Children force the arms of toy robots. This part joins an arm's drive gear to its shaft and must let go before teeth break. Needed: 200,000 a year.

Distances are from the lift axis, and from the gear's face along it:
- The gear has six 3.04 mm holes on a radius of 6 mm.
- The shaft has six straight splines, 1.8 mm wide, from radius 3.1 to 4.2 mm. The part must slide on them. With the arm level, one spline points straight up.
- A coil spring, 11.6 mm outside with 1.2 mm wire, pushes the part against the gear with 44 N.
- It carries 0.25 N m in normal use, and slips below 0.4 N m in either direction.
- It also ends the arm's travel after 106°, at 16° above level and 90° below. The torso has two stop faces, from 1.0 to 2.6 mm beyond the gear's face and at least 10.5 mm to the front or rear of the axis. They lie parallel to radii leaning 60° forward and 46° back from upright, 3.55 mm to the far side of each.

A ratchet with steep teeth would hold firmly but not release. Six low cones with 28° ramps enter the gear's holes and push the plate back along its splines when the arm is forced. With friction of 0.2 the cones give 44 N x 6 mm x tan 39° = 0.21 N m, and friction on the splines raises this to about 0.3. It depends on grease and wear, so it is to be tested.

The cones are 0.6 mm high, so the plate needs little travel. It is moulded in acetal, which slides on both gear and splines. At 3.2 mm thick and 19 mm across, it also gives the spring a full seat. The spline hole has 0.12 mm of play a side.

One lug, 7 mm wide and reaching 14 mm from the axis, lands flat on either stop. It stands midway between two splines, and leans 30° back from upright when the arm is level. It turns with the arm and not with the gear, so the end positions stay true after a slip.

The model, in FreeCAD:

```python
"""Clutch plate. The lift axis is x, with the gear's face at x = 36.2, and the lug points along +z. Six low cones press into the lift gear's holes. Their ramps are flat enough to push the plate along its splines when the arm is forced."""

import math
import FreeCAD as App
import Part
from FreeCAD import Vector

RIB_DRAFT = 0.6
LIFT_GEAR_X = 32.4
LIFT_GEAR_FACE = 3.8
SPLINE_ROOT = 3.1
SPLINE_TIP = 4.2
SPLINE_W = 1.8
CLUTCH_T = 3.2
CLUTCH_R = 9.5
LUG_R = 14
LUG_W = 7
CLUTCH_POSTS, CLUTCH_POST_D, CLUTCH_RISE, CLUTCH_RAMP = 6, 3, 0.6, 28


def sin(degrees):
    return math.sin(math.radians(degrees))


def cos(degrees):
    return math.cos(math.radians(degrees))


def tan(degrees):
    return math.tan(math.radians(degrees))


def polar(radius, degrees):
    return radius * cos(degrees), radius * sin(degrees)


def outline(corners, x, inset=0):
    """A closed wire at x round anticlockwise corners (y, z), drawn in by inset."""
    points = [Vector(x, y, z) for y, z in corners]
    ends = []
    for before, point, after in zip(points[-1:] + points, points, points[1:] + points[:1]):
        a, b = (point - before).normalize(), (after - point).normalize()
        ends.append(point + Vector(0, -a.z - b.z, a.y + b.y) * (inset / (1 + a.dot(b))))
    return Part.makePolygon(ends + ends[:1])


CLUTCH_X = LIFT_GEAR_X + LIFT_GEAR_FACE
X_AXIS = Vector(1, 0, 0)


def spline(first):
    """Six straight splines, the first at that angle."""
    corners = [(SPLINE_ROOT, -SPLINE_W / 2), (SPLINE_TIP, -SPLINE_W / 2), (SPLINE_TIP, SPLINE_W / 2), (SPLINE_ROOT, SPLINE_W / 2)]
    return [(u * cos(a) - v * sin(a), u * sin(a) + v * cos(a)) for a in range(first, first + 360, 60) for u, v in corners]


CLUTCH_SPOTS = [polar(CLUTCH_POSTS, angle) for angle in range(30, 360, 60)]  # between the splines

r, tip = CLUTCH_POST_D / 2, CLUTCH_X - CLUTCH_RISE
disc = Part.makeCylinder(CLUTCH_R, CLUTCH_T, Vector(CLUTCH_X, 0, 0), X_AXIS)
lug = Part.makeBox(CLUTCH_T - 0.4, LUG_W, LUG_R, Vector(CLUTCH_X + 0.4, -LUG_W / 2, 0))
posts = [Part.makeCone(r - CLUTCH_RISE / tan(CLUTCH_RAMP), r, CLUTCH_RISE, Vector(tip, y, z), X_AXIS) for y, z in CLUTCH_SPOTS]
plate = disc.fuse([lug] + posts).removeSplitter()

# the splined hole widens toward the back
hole = Part.makeLoft([
    outline(spline(0), CLUTCH_X, -0.12),
    outline(spline(0), CLUTCH_X + CLUTCH_T, -0.12 - CLUTCH_T * tan(RIB_DRAFT)),
], True, True)

result = plate.cut(hole)
Part.show(result)
```
